We need a cover for the left shoulder of a pool cleaning robot, where an open ledge between housing and track would collect leaves.

Measure from the floor, the middle of the width and midway between the axles; y runs rearward, z up, in mm. The ledge reaches from x 162.5 to 178, and from y −106 to 44 along the housing, −100 to 38 at its outer edge. Its top is at z 211 and it is 3 thick. It has two 4.4 holes at x 173, y −70 and 15, for 3.9 thread-forming screws, 13 long, from below. Inboard the housing's shoulder falls from about z 250 at x 138 to about z 220 at x 165, somewhat lower toward the front, and from there drops straight to the ledge. Toward the rear a block stands up out of the shoulder: at y 38 its side climbs from about z 226 at x 159 to z 254 at x 151. The track runs from x 180 outward, and its treads pass at z 211.5.

There's no load beyond a knock or a hand. It lives in chlorinated water and strong sun. Quantity: 5,000 a year.

Sun and chlorine with hardly any load call for a thin ASA shell, moulded with its outside in the cavity. The wall is 2.5 mm, and about 2.8 on the sloping faces.

Two bosses, 7 mm across, stand on the ledge at z 211. The screws come from below, so the outside shows none. After the 3 mm ledge each has 10 mm of thread in the boss, and the pilots are at least 14 mm deep.

Along the housing I cut the pod to that surface with a gap of 0.4 mm, so the two mouldings don't fight over the fit. The outer wall overhangs the track, so from x 179 outward it ends at z 214, which leaves 2.5 mm over the treads. The rear wall's edge leans off the housing where the mould's halves shut on each other.

CAD program (FreeCAD, mm):

```python
"""Left pod."""

import math
import FreeCAD as App
import Part
from FreeCAD import Vector

DRAFT, PIN_DRAFT = 1, 0.55  # degrees, on the bosses and on core pins; the pod's walls lean 0.3 mm over their height
SKIN = 2.5  # the pod's wall
PILOT = 3.1
FLANK = tuple(((0, y, z), (70, y, z), *((x, y + drop * math.sin(math.radians(slope)), z - drop * math.cos(math.radians(slope))) for x, drop in (
    (edge - 16, 1), (edge - 2, 2), (edge + 7, 2 + fall / 5), (edge / 2 + 88, 2 + fall * 0.7), (172, 2 + fall)))) for y, z, slope, edge, fall in (
    (110, 252, 0, 140, 36), (40, 252, 0, 140, 36), (-20, 253, 2, 141, 38), (-80, 246, 10, 146, 38), (-130, 233, 18, 149, 36), (-170, 218, 28, 149, 30),
    (-201, 199, 42, 141, 21), (-223, 171, 60, 129, 14), (-234, 143, 80, 121, 9), (-235, 115, 88, 127, 4), (-238, 80, 88, 138, 3)))
BODY_PLAN = [(166, -260), (166, 204), (157, 212), (0, 219, 3000)]
BODY_FOOT, BODY_DRAFT = 97, 0.7  # the housing's lowest edge
BODY_TOP, BODY_EAVE = 254, 226  # the rear block: its top, and where its facets start
BODY_RIDGE = [(0, 201), (128, 191), (142, 184), (160, 60), (128, -22)]
BODY_EAVES = [(0, 223), (168, 218), (176, 208), (169, 72), (140, -30)]
LEDGE_TOP, POD_SCREWS = 211, [(173, -70, 225.5), (173, 15, 229.5)]  # x, y and the hole's floor
POD_PLAN = [(138, -134), (167, -129, 3), (182.5, -110, 4), (182.5, 34, 5), (169, 48, 3), (138, 42)]
POD_EAVE = [221, 221, 221, 228, 231, 231]
POD_TOP, POD_RISE = [(140, -125), (162, -122, 2), (170, -104, 3), (165, 10, 4), (161, 38, 2), (140, 34)], (237, 0.08)  # height at y = 0, slope
POD_HEM = [(150, 210), (165.6, 210), (165, 219.4), (162.7, 222.4), (162.4, 226.6), (150, 242)]  # the rear wall's edge leans off the body, for the mould's shut-off
POD_RELIEF = [(176.5, 210), (179, 214), (190, 214), (190, 210)]  # the outer wall ends above the treads of the stretched track


def lean(height, draft=DRAFT):
    return abs(height) * math.tan(math.radians(draft))


def both(half):
    """A whole outline from its half at x >= 0."""
    return [*half, *((-p[0], *p[1:]) for p in reversed(half) if p[0])]


def inset(points, by):
    """An outline (x, y) or (x, y, corner radius), moved inward."""
    turn = math.copysign(1, sum(a[0] * b[1] - a[1] * b[0] for a, b in zip(points, points[1:] + points[:1])))
    moved = []
    for a, p, b in zip(points[-1:] + points[:-1], points, points[1:] + points[:1]):
        u = Vector(p[0] - a[0], p[1] - a[1], 0).normalize()
        v = Vector(b[0] - p[0], b[1] - p[1], 0).normalize()
        step, r = (u + v) * (turn * by / (1 + u.dot(v))), p[2] if len(p) > 2 else 0
        moved.append((p[0] - step.y, p[1] + step.x, r and max(r - by * turn * math.copysign(1, u.cross(v).z), 0.4)))
    return moved


def loop(points, z):
    """A closed wire round an outline, with its corners rounded; z is one height, or one for each corner."""
    spots = [Vector(p[0], p[1], h) for p, h in zip(points, z if isinstance(z, list) else [z] * len(points))]
    bends = []
    for a, p, b, given in zip(spots[-1:] + spots[:-1], spots, spots[1:] + spots[:1], points):
        if len(given) < 3 or not given[2]:
            bends.append((p, p, p))
            continue
        u, v = (a - p).normalize(), (b - p).normalize()
        reach = given[2] / math.tan(Vector(u.x, u.y, 0).getAngle(Vector(v.x, v.y, 0)) / 2)
        half = u.getAngle(v) / 2
        middle = (u + v).normalize() * (reach * (1 - math.sin(half)) / math.cos(half))
        bends.append((p + u * reach, p + middle, p + v * reach))
    edges = []
    for bend, following in zip(bends, bends[1:] + bends[:1]):
        if bend[0] is not bend[2]:
            edges.append(Part.Arc(*bend).toShape())
        if (following[0] - bend[2]).Length > 1e-5:
            edges.append(Part.LineSegment(bend[2], following[0]).toShape())
    return Part.Wire(edges)


def stack(*levels):
    """A solid ruled through outlines, each given as (outline, height)."""
    return Part.makeLoft([loop(*level) for level in levels], True, True)


def prism(points, z0, z1, draft=DRAFT):
    """An outline at z0, drawn out to z1 and narrowing by the draft (widening, if that is negative)."""
    return stack((points, z0), (inset(points, lean(z1 - z0, draft)), z1))


def post(at, face, root, d):
    """A screw boss whose end lies at face."""
    return Part.makeCone(d / 2, d / 2 + lean(root - face), root - face, Vector(at[0], at[1], face))


def pilot(at, face, floor, d=PILOT):
    """The cored hole for a thread-forming screw, with its lead-in."""
    r = d / 2 + 0.05
    lead_in = Part.makeCone(r + 0.5, r, 0.5, Vector(at[0], at[1], face))
    core = Part.makeCone(r, r - lean(floor - face, PIN_DRAFT), floor - face - 0.5, Vector(at[0], at[1], face + 0.5))
    return lead_in.fuse(core)


def blend(points, t):
    """The point at t (0 to 1) of the cubic B-spline that the points steer."""
    spans = len(points) - 3
    knots, k = [0, 0, 0, *range(spans + 1), spans, spans, spans], min(max(int(t * spans), 0), spans - 1)
    near = list(points[k:k + 4])
    for step in (1, 2, 3):
        for j in range(3, step - 1, -1):
            share = (t * spans - knots[k + j]) / (knots[k + j + 4 - step] - knots[k + j])
            near[j] = tuple(a + (b - a) * share for a, b in zip(near[j - 1], near[j]))
    return near[3]


def under(net, depth, way):
    """All that lies under a sculpted surface, or depth below it. net: its rows from rear to front, each the half from the middle outward."""
    rows = [both(list(reversed(row))) for row in net]

    def spot(s, t):
        return Vector(*blend([blend(row, t) for row in rows], s))

    def sunk(s, t):
        normal = (spot(s, t + 1e-3) - spot(s, t - 1e-3)).cross(spot(s + 1e-3, t) - spot(s - 1e-3, t)).normalize()
        return spot(s, t) - normal * depth

    along, across = 2 * (len(rows) - 3), 2 * (len(rows[0]) - 3)
    sections = []
    for i in range(along + 1):
        curve = Part.BSplineCurve()
        curve.interpolate(Points=[sunk(i / along, j / across) for j in range(across + 1)], Parameters=[float(j) for j in range(across + 1)])
        sections.append(Part.Wire([curve.toShape()]))
    return Part.makeLoft(sections, False, False, False, 8).Faces[0].extrude(Vector(*way))


def endways(outline, rear, front):
    """An outline in x and z, drawn out toward the front."""
    corners = [Vector(x, rear, z) for x, z in outline]
    return Part.Face(Part.makePolygon(corners + corners[:1])).extrude(Vector(0, front - rear, 0))


def flank(depth):
    return under(FLANK, depth, (0, 100, -200))


def body_form(depth):
    """The housing's outside, moved inward by depth; a negative depth adds a gap round it."""
    eaves, ridge = inset(both(BODY_EAVES), depth), inset(both(BODY_RIDGE), depth * 0.7)
    block = stack((inset(eaves, -3), 60), (eaves, BODY_EAVE - depth * 0.4), (ridge, BODY_TOP - depth))
    plan = prism(inset(both(BODY_PLAN), depth - lean(BODY_FOOT - 84, BODY_DRAFT)), 84, 280, BODY_DRAFT)
    return flank(depth).fuse(block).common(plan)


def pod_form(depth=0):
    plan, top = inset(POD_PLAN, depth), inset(POD_TOP, depth / 2)
    return stack((inset(plan, -0.3), LEDGE_TOP - depth), (plan, [z - depth * 0.7 for z in POD_EAVE]), (top, [POD_RISE[0] + POD_RISE[1] * p[1] - depth for p in top]))


def make_left_pod():
    hollow = pod_form(SKIN)
    for at in POD_SCREWS:
        hollow = hollow.cut(post(at, LEDGE_TOP, 240, 7))
    pod = pod_form().cut(hollow)
    for tool in (body_form(-0.4), endways(POD_HEM, 50, 41), endways(POD_RELIEF, 50, -135)):
        pod = pod.cut(tool)
    for at in POD_SCREWS:
        pod = pod.cut(pilot(at, LEDGE_TOP, at[2]))
    return pod.removeSplitter()


result = make_left_pod()
Part.show(result)
```
